This corner piece of a spraying drone's frame joins two beams, a folding arm and a landing leg, 2,000 a year. From the point where beam and arm axes meet, a level cross beam starts at 30 mm and a side beam, rising 20° forward, at 36 mm; both are 30 × 40 × 2 mm box tube with two 5.5 mm holes in the outer face, 14 mm from the end and 22 mm apart. The arm points 45° behind abeam, rising 9°. Its 52 mm high stop face lies at 60 mm, where a 10 mm hinge pin stands 30 mm forward of its axis, through a knuckle 35.8 mm high over its bushes, centred 11.9 mm above and below. Folded 131°, the arm's nose stops 16.35 mm from the axis. A latch pulls on an M5 screw at 46 mm, on a face 23 mm rearward. An upright 18 mm leg ends 14 mm out along the arm's axis and 17 mm square below it, with an M5 screw 21 mm lower. The rotor lifts 230 N at 650 mm.

Beams, arm and leg leave this corner in four directions, and the arm's load comes and goes with every flight. I forge it in 6061-T6 with 3° draft and mill only the faces that mate.

The spigots measure 25.4 × 35.4 mm in tubes of 26 × 36 mm. The 0.3 mm a side takes the tube's tolerance and fills with epoxy. They are 28 mm long, which puts the beam screws at mid-length.

The ears stand 36 mm apart and are 10 mm thick. At the hinge the lift makes 230 N × 0.59 m = 136 N m. Over 38 mm, from the top of the stop face to the lower bush, that is 3.6 kN. Even if one ear took it all, the pin would press with 36 MPa.

The floor between the ears is milled to 16.35 mm, so it also stops the folded arm. The leg enters an 18.2 mm bore in a boss underneath. Pockets in the top and a 25 mm bore along the arm's axis take out metal.

The model, in CadQuery:

```python
"""Rear left node. The origin is where the beam and arm axes meet; x runs out along the arm, so z leans 9 degrees from upright, and the hinge lies toward -y."""

from math import cos, radians, sin, tan
import cadquery as cq

FRAME_SLOPE = 20
BEAM_W = 30
BEAM_H = 40
BEAM_WALL = 2
CROSS_SHOULDER, SIDE_SHOULDER = 30, 36  # from a corner to the end of its beams
SPIGOT_L, SPIGOT_R, SPIGOT_BORE, SPIGOT_BORE_L, SPIGOT_SCREW = 28, 3, 12, 40, 11
SPIGOT_PLAY = 0.3  # a side: it takes the tube's tolerance, and epoxy fills it before the screws are tightened
SPIGOT_W, SPIGOT_H = (size - 2 * BEAM_WALL - 2 * SPIGOT_PLAY for size in (BEAM_W, BEAM_H))
LEAD_IN = 0.8
ARM_SWEEP = -45
ARM_RISE = 9
ARM_FOLD = 131
FORGE_DRAFT, FORGE_STOCK = 3, 1.5
NODE_HALF_H, NODE_BACK, NODE_SIDE, NODE_BORE, NODE_BORE_L = 28, 18, 19, 25, 66
STUB_W, STUB_END_W, STUB_H = 37, 32, 41
HINGE_X, HINGE_Y, EAR_R, EAR_GAP = 60, 30, 12, 36
STOP_FACE_Y, EAR_SLOT_X, EAR_SLOT_R = 18.5, 13, 11
LATCH_Y = -23  # the faces that the latch lies on
LEG_AT = 14
LEG_BOSS_D, LEG_BOSS_Z, LEG_SEAT_Z, LEG_SCREW_DROP, LEG_SCREW_SEAT, LEG_SPOT_D = 36, -48, -17, 21, 14.5, 12
PIN_D = 10
NOSE_AT, NOSE_ANGLE, NOSE_R = 13, 104, 3  # the stop of the folded arm
LATCH_PIVOT_X = 14
LATCH_REACH = 28
SKID_D = 18
LEG_PLAY = 0.2
COARSE = {3: 0.5, 4: 0.7, 5: 0.8, 6: 1, 8: 1.25}


def outline(points):
    """A closed polygon."""
    return cq.Sketch().polygon([*points, points[0]])


def rod(at, along, d, length):
    """A cylinder that starts at a point."""
    return cq.Solid.makeCylinder(d / 2, length, at, along)


def block(xs, ys, zs):
    """A box between two values on each axis."""
    size = (abs(b - a) for a, b in (xs, ys, zs))
    return cq.Workplane("XY").box(*size, centered=False).translate((min(xs), min(ys), min(zs)))


def drill(part, holes):
    """Cuts plain and tapped holes."""
    for at, along, d, depth, thread in holes:  # thread: its length, if d is tapped
        if thread:
            part = part.cut(rod(at, along, d, thread))
        if depth > thread:
            part = part.cut(rod(at, along, d - (COARSE[d] if thread else 0), depth))
    return part


def drafted(face, up, down, draft=FORGE_DRAFT):
    """A forged lump: a face on the parting plane, drawn both ways."""
    upper = cq.Solid.extrudeLinear(face, cq.Vector(0, 0, up), draft)
    rim = face.outerWire()
    foot = rim.offset2D(-down * tan(radians(draft)), "intersection")[0].moved(cq.Location((0, 0, -down)))
    lower = cq.Solid.makeLoft([rim, foot], True)  # keeps the inner corners sharp
    return cq.Workplane(obj=upper).union(cq.Workplane(obj=lower))


def polar(radius, angle):
    return radius * cos(radians(angle)), radius * sin(radians(angle))


def way(x=0, y=0, z=0):
    """A direction of the frame, as the node sees it."""
    corner = cq.Location((0, 0, 0), (0, 0, 1), ARM_SWEEP) * cq.Location((0, 0, 0), (0, 1, 0), -ARM_RISE)
    return cq.Vector(*(corner.inverse * cq.Location((x, y, z))).toTuple()[0])


# The shoulders of the two spigots, cross beam first: z along the beam, x out of the frame
across, along = way(-1), way(0, *polar(1, FRAME_SLOPE))
spigot_planes = [
    cq.Plane(across * CROSS_SHOULDER, way(0, -1), across),
    cq.Plane(along * SIDE_SHOULDER, way(1), along),
]

# The floor of the leg socket: z down the leg, x toward its screw
leg = cq.Plane((LEG_AT, 0, LEG_SEAT_Z), (0, -1, 0), way(0, 0, -1))

# The floor between the ears, which the socket's nose meets when the arm is folded
fold_stop = round(HINGE_Y + polar(NOSE_AT, NOSE_ANGLE + ARM_FOLD)[1] - NOSE_R, 2)


def node_forging():
    face, flank = HINGE_X + FORGE_STOCK + 1, LATCH_Y - FORGE_STOCK - 1
    plan = (
        outline([(-NODE_BACK, -12), (4, -17), (26, flank), (face, flank), (face, NODE_SIDE), (HINGE_X, HINGE_Y + EAR_R - 1),
                 (HINGE_X - 7, HINGE_Y + EAR_R - 2.5), (HINGE_X - 36, NODE_SIDE), (-NODE_BACK, 12)])
        .vertices(cq.selectors.BoxSelector((-100, -100, -1), (100, NODE_SIDE - 1, 1)))
        .fillet(5)
        .reset()
        .push([(HINGE_X, HINGE_Y)])
        .circle(EAR_R)
        .reset()
        .clean()
    )
    forging = drafted(plan.faces().val(), NODE_HALF_H, NODE_HALF_H)

    for plane in spigot_planes:
        level = cq.Vector(plane.zDir.x, plane.zDir.y, 0)
        reach = (plane.origin.Length + SPIGOT_L) * level.Length + abs(plane.zDir.z) * SPIGOT_H / 2 + FORGE_STOCK + 0.5
        stub_plan = outline([(0, -STUB_W / 2), (reach - 3, -STUB_END_W / 2), (reach, 3 - STUB_END_W / 2),
                             (reach, STUB_END_W / 2 - 3), (reach - 3, STUB_END_W / 2), (0, STUB_W / 2)])
        heading = cq.Location(cq.Plane((0, 0, 0), level, (0, 0, 1)))
        stub = drafted(stub_plan.faces().val().moved(heading), 56, 56)
        if abs(plane.zDir.z) > 0.2:  # a steep stub ends square to its beam
            stub = stub.cut(cq.Workplane(plane).workplane(offset=SPIGOT_L + 1.1).rect(200, 200).extrude(100))
        up = plane.yDir * (1 if plane.yDir.z > 0 else -1)
        for sense in (1, -1):  # top and bottom follow the beam, but stay on their side of the parting
            over = cq.Workplane(cq.Plane(up * (sense * STUB_H / 2), plane.xDir, up * sense)).box(200, 200, 80, centered=(True, True, False))
            stub = stub.cut(over.intersect(cq.Workplane("XY").box(200, 200, 100).translate((0, 0, sense * 53))))
        forging = forging.union(stub)

    boss_x = leg.toWorldCoords((0, 0, LEG_SCREW_DROP)).x
    forging = forging.union(cq.Workplane("XY", origin=(boss_x, 0, 0)).circle(LEG_BOSS_D / 2).extrude(LEG_BOSS_Z, taper=FORGE_DRAFT))

    for pocket in ([(14, -13), (34, -18), (34, 14), (14, 11)], [(39, -18), (55, -18), (55, 16), (47, 24), (39, 18)]):
        sketch = outline(pocket).vertices().fillet(3).reset()
        forging = forging.cut(cq.Workplane("XY", origin=(0, 0, NODE_HALF_H)).placeSketch(sketch).extrude(-8, taper=7))
    return forging


def node():
    """The node whose arm folds anticlockwise: rear right."""
    spigot = (
        cq.Workplane("XY")
        .box(SPIGOT_W, SPIGOT_H, SPIGOT_L, centered=(True, True, False))
        .edges("|Z")
        .fillet(SPIGOT_R)
        .faces(">Z")
        .edges()
        .chamfer(LEAD_IN)
    )
    waste = cq.Workplane("XY").box(STUB_W + 14, 90, 60, centered=(True, True, False)).cut(spigot)

    part = node_forging()
    for plane in spigot_planes:
        part = part.cut(cq.Workplane(obj=waste.val().moved(cq.Location(plane))))
        part = part.cut(rod(plane.toWorldCoords((0, 0, SPIGOT_L)), plane.zDir * -1, SPIGOT_BORE, SPIGOT_BORE_L))
    part = part.cut(block((HINGE_X, HINGE_X + 20), (-40, STOP_FACE_Y), (-40, 40)))  # stop face
    part = part.cut(
        cq.Workplane("XZ", origin=(EAR_SLOT_X + 40, fold_stop, 0)).rect(80, EAR_GAP).extrude(-50).edges("|Y").fillet(EAR_SLOT_R)
    )  # between the ears
    part = part.cut(block((16, HINGE_X + 20), (LATCH_Y, -32), (-40, 40)))

    seat = leg.toWorldCoords((LEG_SCREW_SEAT, 0, LEG_SCREW_DROP))
    part = part.cut(rod(seat, leg.xDir, LEG_SPOT_D, 20))
    return drill(part, [
        ((HINGE_X, 0, 0), (-1, 0, 0), NODE_BORE, NODE_BORE_L, 0),
        ((HINGE_X, HINGE_Y, -40), (0, 0, 1), PIN_D, 80, 0),
        (leg.origin, leg.zDir, SKID_D + LEG_PLAY, 50, 0),
        (seat, leg.xDir * -1, 5, 8, 8),
        ((HINGE_X + LATCH_PIVOT_X - LATCH_REACH, LATCH_Y, 0), (0, 1, 0), 5, 14, 14),
        *((plane.toWorldCoords((SPIGOT_W / 2, y, SPIGOT_L / 2)), plane.xDir * -1, 5, 19, 15)
          for plane in spigot_planes for y in (-SPIGOT_SCREW, SPIGOT_SCREW)),
    ])


result = node().mirror("XZ")
```
